This wheel drives the mast of a crop-spraying helicopter at 1,300 rpm. An 18-tooth nickel-plated aluminium pinion of module 2 and 20° pressure angle, 78 mm from the mast's axis, must drive it at 3.33 to 1. Torque is 24 N m in hover, 31 rated and 40 at peak. Heights count from the deck below: the pinion's teeth run from 1 to 31 mm, and a pulley passes overhead at 32.5 mm. The wheel centres on a 26 mm spigot of the mast's hub and seats upward against a 46 mm flange at 20 mm, where six M4 threads lie on a 37 mm circle. The frame is open to dust and damp, so there is grease but no oil bath. It may warm by 40 °C. The yearly need is 150.

The ratio and centre distance give 60 teeth on a 120 mm pitch circle. Without an oil bath I choose acetal, which runs on grease against the metal pinion and is light at this size. The blank is turned and the teeth are hobbed, so there is no mould to pay for.

Plastic teeth need width. The face is 28 mm, which leaves 2 mm over the deck and 2.5 mm under the pulley. Peak load is 40 / 0.06 = 667 N, and 667 / (28 × 2 × 0.42) gives 28 MPa at the tooth root. Life at that stress has to be tested warm.

Each gear's teeth are thinned by 0.15 mm, for 0.3 mm of backlash. Acetal outgrows the aluminium frame by about 0.2 mm on the radius over 40 °C, which uses up half of it.

A 6 mm web carries the rim. It has six 4.5 mm screw holes and six 20 mm lightening holes.

CAD program (FreeCAD, mm):

```python
"""Main gear. The z axis is the mast's; the top of the deck below lies at z = 366."""

import math
import FreeCAD as App
import Part
from FreeCAD import Vector

EZ = Vector(0, 0, 1)
BOTH = (-1, 1)  # the two flanks of a tooth
CLEAR = {3: 3.4, 4: 4.5, 5: 5.5}
MODULE = 2
GEAR_TEETH = 60
BACKLASH = 0.15
GEAR_Z, GEAR_W, GEAR_WEB, GEAR_PILOT, GEAR_SCREW_CIRCLE = 368, 28, (12, 18), 26, 37  # the teeth run in synthetic grease


def hole(point, way, d, depth):
    return Part.makeCylinder(d / 2, depth, Vector(*point), way)


def polar_holes(radius, count, d, start_angle=0):
    angles = [math.radians(start_angle + 360 * k / count) for k in range(count)]
    return [hole((radius * math.cos(a), radius * math.sin(a), GEAR_Z), EZ, d, GEAR_W) for a in angles]


def involute_outline(teeth):
    """Spur teeth of 20 degrees, one of them on +x."""
    angle, pitch = math.radians(20), MODULE * teeth / 2
    base, root, tip = pitch * math.cos(angle), pitch - 1.25 * MODULE, pitch + MODULE
    roll = lambda r: math.tan(a := math.acos(min(base / r, 1))) - a
    half = lambda r: (math.pi * MODULE / 2 - BACKLASH) / (2 * pitch) + roll(pitch) - roll(r)
    polar = lambda r, a: Vector(r * math.cos(a), r * math.sin(a), 0)
    radii = [root + (tip - root) * k / 6 for k in range(7)]
    edges = []
    for k in range(teeth):
        mid, step = 2 * math.pi * k / teeth, 2 * math.pi / teeth
        flanks = []
        for side in BOTH:
            curve = Part.BSplineCurve()
            curve.interpolate([polar(r, mid + side * half(r)) for r in radii])
            flanks.append(curve.toShape())
        tip_arc = Part.Arc(polar(tip, mid - half(tip)), polar(tip, mid), polar(tip, mid + half(tip))).toShape()
        root_arc = Part.Arc(polar(root, mid + half(root)), polar(root, mid + step / 2), polar(root, mid + step - half(root))).toShape()
        edges += [flanks[0], tip_arc, flanks[1], root_arc]
    return Part.Face(Part.Wire(edges))


GEAR_SEAT = GEAR_Z + GEAR_WEB[1]
GEAR_RIM = 102

part = involute_outline(GEAR_TEETH).translated(Vector(0, 0, GEAR_Z)).extrude(EZ * GEAR_W)
part = part.cut(hole((0, 0, GEAR_Z), EZ, GEAR_RIM, GEAR_WEB[0]))
part = part.cut(hole((0, 0, GEAR_SEAT), EZ, GEAR_RIM, GEAR_W))

holes = [hole((0, 0, GEAR_Z), EZ, GEAR_PILOT, GEAR_W)]
holes += polar_holes(GEAR_SCREW_CIRCLE / 2, 6, CLEAR[4])
holes += polar_holes(37, 6, 20, start_angle=30)
part = part.cut(holes)

result = part
Part.show(result)
```
